Needed: the minus contact for an AA cell in a battery charger, 400,000 a year. It presses on the flat end, and the cell is dropped in from above. Datum in mm: top of the circuit board, midway between the solder slots; x positive toward the cell's pip.
- Board 1.6 thick; two plated slots, 1.9 long and 0.55 wide, 4 apart across the cell.
- Cell level, axis 16.6 up. Flat end at x -3.2 (shortest) to -4.5 (longest); terminal only 7 across.
- Push 1.5 to 7 N over that range, thousands of times, without set.
- A plastic lip overhangs from x -6.7 forward, underside 21.6 up. A cell rim sliding off it must not catch the contact.
- Opening in the plastic: 6.6 wide at the lip, 7.3 at the board.
- A stop stands at x -12.2, 16.6 to 21.6 up.
- The solder must not carry the bending.

Thousands of cycles at up to 7 N call for spring strip, so I use 301 stainless, 0.35 mm thick, stamped and bent in a progressive die. Nickel plating makes it solderable.

From the tails the strip runs forward and down to a heel that rests on the board; the heel takes the bending moment instead of the solder. Above it the leaf leans back toward the cell and narrows from 7 to 3.5 mm, which spreads the bending and keeps the nose inside the 7 mm terminal.

The free nose stands at x -2.3, so cells push it back 0.9 to 2.2 mm. I estimate 2.4 to 6 N, to be measured. Over the nose the strip rises at 65 and then 45 degrees and ends under the lip, so a descending rim lands on a ramp. Inside bend radii are 1.5 mm, over four thicknesses.

The model, in CadQuery:

```python
"""AA spring."""

from math import copysign, cos, radians, sin
import cadquery as cq

TAIL_W = 1.5
TAIL_L = 2.6
STUB = 0.5
AA_T = 0.35
AA_R = 1.5
AA_W = 7
AA_TAILS = 4
AA_SLOPE = 22
AA_LEAF = [(0.5, 57, AA_W), (11.4, -60, 3.5), (4.2, -20, 3.5), (3.7, 0, 3.5)]


def heel(thickness, bend_r, slope, width, turn=90):
    """The leg that slopes down to a spring's heel, which bears on the board and keeps the moment off the solder."""
    drop = STUB + (bend_r + thickness / 2) * (2 * cos(radians(slope)) - 1) - thickness / 2
    return drop / sin(radians(slope)), turn, width


AA_LEGS = [(STUB, -90, AA_W), (STUB, -AA_SLOPE, AA_W), heel(AA_T, AA_R, AA_SLOPE, AA_W), *AA_LEAF]
legs = AA_LEGS
thickness = AA_T
tails = AA_TAILS
bend_r = AA_R

strip = cq.Workplane("XY")
at, width = cq.Location((0, 0, 0)), legs[0][2]
for length, turn, end_width in legs:
    leg = (
        cq.Workplane(cq.Plane(at))
        .rect(thickness, width)
        .workplane(offset=length)
        .rect(thickness, end_width)
        .loft(ruled=True)
    )
    strip = strip.union(leg)
    at, width, r = at * cq.Location((0, 0, length)), end_width, copysign(bend_r + thickness / 2, turn)
    if turn:
        bend = cq.Workplane(cq.Plane(at)).rect(thickness, width).revolve(abs(turn), (r, 0, 0), (r, r, 0))
        strip = strip.union(bend)
        at = at * cq.Location((r, 0, 0)) * cq.Location((0, 0, 0), (0, 1, 0), turn) * cq.Location((-r, 0, 0))

strip = strip.union(
    cq.Workplane("XY", origin=(0, 0, -TAIL_L))
    .pushPoints([(0, -tails / 2), (0, tails / 2)])
    .box(thickness, TAIL_W, TAIL_L, centered=(True, True, False))
)

result = strip
```
